- Target that tells a router's gantry it has reached the end of its travel; 480 a year.
- Datum: top outer edge of the bed's side beam, a steel tube with 8 mm wall and 16 mm corner radius. Distances are outward and up.
- An inductive switch, M12, range 4 mm, passes with its face 39 out and its axis 17 up. Wanted gap: 2 mm.
- It trips 3 mm before the target's edge, and must stay on for 60 mm more, until the end buffers are flat.
- A rail seat fills the beam's top up to 60 inward. Steel strikers pass 11 above the top, from 53 to 13 inward.
- A gear rack projects 31 out, its top 11 below the datum.
- Covers pass above a 45° line from 18 out, 51 up to 45 out, 24 up. Only their cloth folds hang lower, by up to 4 square to that line.

The target has to stand 37 mm outside the beam, beyond the rack, yet can only be fixed on top. A bracket folded from 2 mm S235 does both: an 87 mm foot reaches over the rack, and a 27 mm riser faces the switch. It is laser cut, bent and zinc plated.

- The riser is 56 mm wide. With 3 mm of early switching at each edge, the switch stays on for 62 mm, against the 60 mm asked.
- Its height covers the 12 mm switch face and stays under the sloping covers. The top bend's 4 mm outer radius leaves about 1 mm to their folds.
- A 14 mm lip folded back along the top stiffens the free edge.
- Two M5 button screws sit 40 and 22 mm inward, on the tube's flat. Foot and heads together stand under 5 mm, so the strikers clear them.

The model, in build123d:

```python
"""Switch dog. Its zero is under the riser's outer face, 37 outside the brief's datum and level with it; x points outward, z up."""

from build123d import *

X, Y, Z = Vector(1, 0, 0), Vector(0, 1, 0), Vector(0, 0, 1)
CLEAR = {3: 3.4, 4: 4.5, 5: 5.5, 6: 6.6, 8: 9, 10: 11, 12: 13.5}
DOG_L = 87
DOG_W = 56
DOG_H = 27
DOG_T = 2
DOG_LIP = 14
DOG_HOLES = [(-77, 0, 0), (-59, 0, 0)]


def facing(at, way, x=None):
    """A place whose z axis points along way."""
    return Location(Plane(Vector(at), x_dir=x, z_dir=way))


def about(size, centre=0):
    return (centre - size / 2, centre + size / 2)


def prism(sketch, axis, span, mode=Mode.ADD):
    """Extrudes a sketch along an axis; it is drawn in (y, z), (x, z) or (x, y)."""
    low, high = sorted(span)
    plane, way = {"x": (Plane.YZ.offset(low), X), "y": (Plane.XZ.offset(-low), Y), "z": (Plane.XY.offset(low), Z)}[axis]
    extrude(plane * sketch, amount=high - low, dir=way, mode=mode)


def pegs(points, way, d, length, mode=Mode.ADD):
    with Locations(*[facing(p, way) for p in points]):
        Cylinder(d / 2, length, align=(Align.CENTER, Align.CENTER, Align.MIN), mode=mode)


def holes(points, way, d, depth):
    pegs(points, way, d, depth, Mode.SUBTRACT)


def inset(line, by):
    """An open line moved to its left."""
    points = [Vector(p) for p in line]
    lefts = [Z.cross(b - a).normalized() for a, b in zip(points, points[1:])]
    return [p + (a + b) * (by / (1 + a.dot(b))) for p, a, b in zip(points, [lefts[0], *lefts], [*lefts, lefts[-1]])]


def fold(line, t):
    """Sheet folded along a line, with the metal to its left and an inside radius of one thickness."""
    outer, inner = inset(line, 0), inset(line, t)
    with BuildSketch() as sketch:
        Polygon(*outer, *reversed(inner), align=None)
        for a, p, b, q in zip(outer, outer[1:], outer[2:], inner[1:]):
            left = (p - a).cross(b - p).Z > 0
            for corner, radius in ((p, 2 * t if left else t), (q, t if left else 2 * t)):
                fillet(sketch.vertices().sort_by_distance(corner)[0], radius)
    return sketch.sketch


with BuildPart() as part:
    prism(fold([(-DOG_L, 0), (0, 0), (0, DOG_H), (-DOG_LIP, DOG_H)], DOG_T), "y", about(DOG_W))
    holes(DOG_HOLES, Z, CLEAR[5], DOG_T)

result = part.part
```
